Please design the shelf that keeps a benchtop water purifier's electrics above its plumbing; 500 a year.

Points are (x,y) in mm from the cabinet's centre and the front wall's inner face. The rear wall is at y 344; z counts from the shelf's underside.

- On top, M3: supply (65,157), (65,328); ballasts at x -55 and -15, y 166.5 and 258.5; controller (-90,27.5), (-90,117.5), (-20,39.5), (-20,105.5), (50,27.5), (50,117.5). M4 earth stud (-70,307.5).
- Below: partition flange, x 1.5 to 18.5; 3.5 mm pre-filter screws, x -126 and -92, y 204.5 and 272.5.
- Through, in grommets 2.5 mm thick: 22 mm lamp plugs (74,29), (124,29); cables (110,117.5), (72,129.5).
- Door magnets: x -143.4, z -14, tilted 6.5°. Cover screws, M4: x 143.3, z 12.5, tilted 7°. Both: y 47.5 and 297.5, tops leaning inward.
- Cover bracket, M4: (-128.2,52.5), (-128.2,162.5).

Loads: 60 N down on a pre-filter, 100 N up on the bracket.

The deck has to carry electrics, hang pre-filters and meet two leaning covers. One DC01 sheet, 1.5 mm thick, does this: laser-cut, bent, then spot-welded to the walls and partition.

All four flanges run 17 mm beyond their bends. Front and rear fold up square for welding to the walls. The left one folds down 83.5°, parallel to the door, so the magnets lie flat on it. The right one folds up 97° to follow the cover.

The left flange also stiffens the edge beside the pre-filters. With 60 N at mid-span its straight part alone would see (60 x 344 / 4) / (1.5 x 17² / 6) = 71 MPa, and DC01 yields at 140 MPa or more.

Lamp holes are 28 mm, which leaves 23 mm inside the grommet for the 22 mm plug. The sheet would give an M3 thread only three turns and an M4 thread two, so the holes for the electrics and the cover screws take pressed-in nuts or standoffs.

The model, in CadQuery:

```python
"""Shelf. The part's x and z are the brief's, but its y is 132.5 mm more; heights such as SHELF_Z count from the bench."""

from math import cos, radians, sin
import cadquery as cq

HALF = 160
BOW_R = 1650
LEAN = 7
SEAM_Z = 469
KNEE_Z = SEAM_Z - BOW_R * sin(radians(LEAN))
WALL = 3
CLEAR_3 = 3.8
COVER_HOLE = 5.5
LAMP_HOLE = 28
CLINCH_3 = (3, 4.2, 6.3, 1.5)
CLINCH_4 = (4, 5.4, 7.9, 2)
SHEET = 1.5
BEND = 3
LIP = 17
CORNER = 6
SHELF_Z = 468
FRONT_Y = 131
REAR_Y = 478
DECK = SHELF_Z + SHEET
Y0 = FRONT_Y + SHEET
Y1 = REAR_Y - SHEET
MAGNET = 3
MAGNET_LEAN = 6.5
FIX_Y, HIGH_FIX = (180, 430), 12
SKIRT_Y = 240
SKIRT_FIX = [(-13, y) for y in (-55, 55)]
HEAD_X = -109
HEAD_Y = (337, 405)
HEAD_FIX = 17
CLIP_FOOT = 10
UV_X = (74, 124)
UV_D = 38
UV_Y = Y0 + CLIP_FOOT + UV_D / 2
CONTROLLER_AT = (-20, 205)
BOARD_FIX = [(x, side * y) for x, y in ((-70, 45), (0, 33), (70, 45)) for side in (-1, 1)]
SUPPLY, SUPPLY_AT, BALLAST, BALLAST_AT, EAR = (97, 159, 30), (65, 375), (30, 80, 22), [(-55, 345), (-15, 345)], 6
SHELF_HOLES, LAMP_HOLES, EARTH_AT = [(110, 250), (72, 262)], [(x, UV_Y) for x in UV_X], (-70, 440)
Y, Z = cq.Vector(0, 1, 0), cq.Vector(0, 0, 1)


def flange(start, end, length=LIP, angle=90):
    """A bent edge on a plate that lies on z = 0, to the left of start-end; a positive angle folds up."""
    turn = radians(abs(angle))

    def at(radius, t, further=0):
        x = radius * sin(t) + further * cos(t)
        y = BEND - radius * cos(t) + further * sin(t)
        return (x, y if angle > 0 else SHEET - y)

    inner = BEND - SHEET
    return (
        cq.Workplane(cq.Plane(end, (end - start).cross(Z), start - end))
        .moveTo(*at(BEND, 0))
        .threePointArc(at(BEND, turn / 2), at(BEND, turn))
        .lineTo(*at(BEND, turn, length))
        .lineTo(*at(inner, turn, length))
        .lineTo(*at(inner, turn))
        .threePointArc(at(inner, turn / 2), at(inner, 0))
        .close()
        .extrude((end - start).Length)
    )


def on_side(angle, inset=0, further=0):
    """The place on the right side's bow at that angle, or further up its tangent; z points outward."""
    out = cq.Vector(cos(radians(angle)), 0, sin(radians(angle)))
    origin = cq.Vector(HALF - BOW_R, 0, KNEE_Z) + out * (BOW_R - inset) + out.cross(Y) * further
    return cq.Plane(origin, Y, out)


def bend_at(place, z):
    """The x of a bend's axis at that height, if the flange's outside lies in the plane."""
    return place.origin.x - (z - place.origin.z) * place.zDir.z / place.zDir.x - BEND / place.zDir.x


HEAD_SCREWS = [(HEAD_X + x, y) for y in HEAD_Y for x in (-HEAD_FIX, HEAD_FIX)]
EAR_SCREWS = [
    (x, y + side * (size[1] / 2 + EAR))
    for size, (x, y) in ((SUPPLY, SUPPLY_AT), *((BALLAST, at) for at in BALLAST_AT))
    for side in (-1, 1)
]
STANDOFFS = [(CONTROLLER_AT[0] + x, CONTROLLER_AT[1] + y) for x, y in BOARD_FIX]
SKIRT_X = -bend_at(on_side(LEAN, WALL), DECK + BEND)
SKIRT_SCREWS = [(SKIRT_X - x, SKIRT_Y - y) for x, y in SKIRT_FIX]


def make_shelf():
    """The left flange lies parallel to the door and takes its magnets; the right one takes the body cover."""
    x0 = -bend_at(on_side(MAGNET_LEAN, WALL + MAGNET), DECK - BEND)
    x1 = bend_at(on_side(LEAN, WALL), SHELF_Z + BEND)
    y0, y1 = Y0 + BEND, Y1 - BEND
    corners = [(x0, y0), (x1, y0), (x1, y1), (x0, y1)]

    shelf = cq.Workplane("XY").polyline(corners).close().extrude(SHEET)
    for places, d in (
        (HEAD_SCREWS, CLEAR_3),
        (SKIRT_SCREWS, COVER_HOLE),
        (EAR_SCREWS + STANDOFFS, CLINCH_3[1]),
        (LAMP_HOLES + SHELF_HOLES, LAMP_HOLE),  # the lamps and the harness's plugs pass through these
        ([EARTH_AT], 4),
    ):
        shelf = shelf.pushPoints(places).circle(d / 2).cutBlind(SHEET)

    # Four flanges on the plate, counted from its low edge
    angles = (90, 90 + LEAN, 90, MAGNET_LEAN - 90)
    for start, end, angle in zip(corners, corners[1:] + corners[:1], angles):
        start, end = cq.Vector(*start, 0), cq.Vector(*end, 0)
        along = (end - start).normalized() * CORNER
        shelf = shelf.union(flange(start + along, end - along, angle=angle))

    cover_screws = (
        cq.Workplane(on_side(LEAN, 0, HIGH_FIX))
        .pushPoints([(y, 0) for y in FIX_Y])
        .circle(CLINCH_4[1] / 2)
        .extrude(-(WALL + SHEET + 1))
        .translate((0, 0, -SHELF_Z))
    )
    return shelf.cut(cover_screws)


result = make_shelf()
```
